- Second-longest lock in the tail of a walking plush unicorn. The tail is a bunch of four.
- All four roots are tacked together within a patch about 6 mm across, on a soft peak of the rump.
- A button 13 mm across lies under the cloth there, on a light coil spring that wags up to 30° each way. The strip must be light enough for that spring.
- The peak is about 200 mm above the floor, which the tip must never touch.
- It should fall backward in a curve and look full at its end.
- Pulls of up to 90 N by a child.
- 100,000 a year.

The root has to be small and the end full, so the strip widens from 5 mm where it is tacked to about 12 mm past the middle, and its slanted tip is 18 mm long. Four roots of that width fit the patch without a hard lump.

It is about 80 mm long, well short of the floor. Both edges curve to the same side, so the strip sweeps as it falls and doesn't hang like a ribbon.

Felt of 1 mm droops under its own weight and weighs well under a gram, which the coil spring hardly notices. A steel-rule die cuts it flat, and the edges need no finishing.

The narrow root is the price of a neat bunch. A 90 N pull puts 90 / (5 × 1) = 18 MPa on it, and common felt tears at a few MPa. Plain felt misses that target, so the sheet needs a woven backing, and the tack a pull test.

The model, in build123d:

```python
"""Upper tail strip."""

import math
from build123d import *

FAR = 200  # length of the cylinder that a strip is laid on, beyond every strip's edges
FELT = 1.0
TAIL_STRIPS = dict(  # root on the toy's body, heading, rise and roll there (all unused here: the strip is drawn with its root at the origin), radius of the droop, and its two edges
    outer=((-56, 2, 73.2), (276, 11, -9), 31.5, [(-1, -2.5), (13, -10.5), (27, -16.5), (42, -23)], [(1, 2.5), (25, -3.5), (48, -14.5), (71, -27)]),
    upper=((-57, 1.5, 72.4), (220, 5, 8.5), 51, [(-1.5, -2), (20.5, -15.5), (46.5, -22), (73, -22)], [(1.5, 2), (28.5, -6), (56.5, -10.5), (85, -8)]),
    middle=((-59, -2.5, 71.8), (232, -22, -11), 73, [(-0.5, -2.5), (21, -10), (44, -15.5), (67, -22)], [(0.5, 2.5), (24.5, -0.5), (49, -6.5), (74, -13.5)]),
    lower=((-61.5, 1, 71.3), (266, -3, 34), 38, [(-2, -1), (8, -29), (19, -56.5), (28.5, -85)], [(2, 1), (15.5, -21.5), (25.5, -45.5), (34.5, -70.5)]))


def sin(degrees):
    return math.sin(math.radians(degrees))


def cos(degrees):
    return math.cos(math.radians(degrees))


def outline(curves):
    with BuildSketch() as shape:
        with BuildLine():
            for points in curves:
                Spline(points) if len(points) > 2 else Line(points)
        make_face()
    return shape.sketch


def curled(sketch, radius, thickness):
    """A flat cut laid on a cylinder along y that touches z = 0 from below. Its thickness lies outside."""
    with BuildPart() as prism:
        extrude(sketch, amount=radius, both=True)
    arc = Edge.make_three_point_arc(*[(radius * sin(a), -FAR / 2, radius * (cos(a) - 1)) for a in (-80, 0, 80)])
    patch = Face.extrude(arc, (0, FAR, 0)) & prism.part
    with BuildPart() as piece:
        thicken(patch.faces().sort_by(SortBy.AREA)[-1], amount=thickness, normal_override=(0, 0, 1))
    return piece.part


def flat_blade(one, other):
    return outline([one, other, [one[0], other[0]], [one[-1], other[-1]]])


def blade(radius, one, other):
    """A blade of felt between two edges. It starts along +x, centred on z, and droops on a cylinder along y."""
    flat = flat_blade(one, other)
    middle = flat.bounding_box().center().X
    seen = lambda p: ((radius - FELT / 2) * math.sin((p.X - middle) / radius), p.Y)
    steps = lambda edge: 1 if abs((edge @ 1 - edge @ 0).X) < 0.01 else 10
    arch = curled(outline([[seen(edge @ (k / steps(edge))) for k in range(steps(edge) + 1)] for edge in flat.edges()]), radius - FELT / 2, FELT)
    with BuildPart() as piece:
        with Locations(Pos(0, 0, -radius) * Rot(0, math.degrees(middle / radius), 0) * Pos(0, 0, radius - FELT / 2)):
            add(arch)
    return piece.part


def tail_blade(which):
    return TAIL_STRIPS[which][2:]


result = blade(*tail_blade('upper'))
```
